- One of four outlets on the head of a mist-spraying robot. It leads mist out and slightly upward.
- Datum: the head's upright axis. The outlet's line rises 15° and starts 33 mm along it from the axis, at a port 33 × 27 mm in the head.
- It is held by a rectangular PVC sleeve, 36.2 × 30.2 mm inside and 44 mm long, which starts at the port.
- Air and mist: a quarter of up to 64 m³/h. The supply tube's bore is 3,217 mm² for all four, and the outlets must not throttle it.
- Everything stays inside the robot's base, 250 mm in radius.
- Someone may knock the tip with 50 N.
- Wet with disinfectant, inside and out.
- 1,200 a year.

Rectangular PVC tube of 36 × 30 mm with a 1.5 mm wall fits the sleeve with 0.1 mm each side for solvent cement, and its inside matches the port at 33 × 27 mm, so its flat walls run on from the port without a step. Four give 3,564 mm², more than the supply tube.

I cut it 138 mm long, about five times its inner height, so that the flow leaves straight. The tip then stands 170 mm from the axis, well inside the base.

A 50 N knock at the tip bends it where the sleeve ends, 94 mm back: 4.7 N m on 1,790 mm³ is under 3 MPa, little for PVC.

Both ends are square saw cuts. With stock tube there is no tool to pay for and nothing else to machine, and PVC resists the disinfectant.

CAD program (build123d, mm):

```python
"""Nozzle.

It is drawn along its own line: z = 0 is the end at the port, 33 mm along that line from the head's axis, and +z leads out to the tip. x is level.
"""

from build123d import *

NOZZLE_W = 36
NOZZLE_H = 30
NOZZLE_WALL = 1.5
NOZZLE_R = 2
NOZZLE_L = 138


def nozzle_section(grow, *planes, r=None):
    with BuildSketch(*planes) as sketch:
        RectangleRounded(NOZZLE_W + 2 * grow, NOZZLE_H + 2 * grow, r or NOZZLE_R + grow)
    return sketch.sketch


grow = 0
wall = NOZZLE_WALL
length = NOZZLE_L

with BuildPart() as tube:
    extrude(nozzle_section(grow), amount=length)
    extrude(nozzle_section(grow - wall), amount=length, mode=Mode.SUBTRACT)

result = tube.part
```
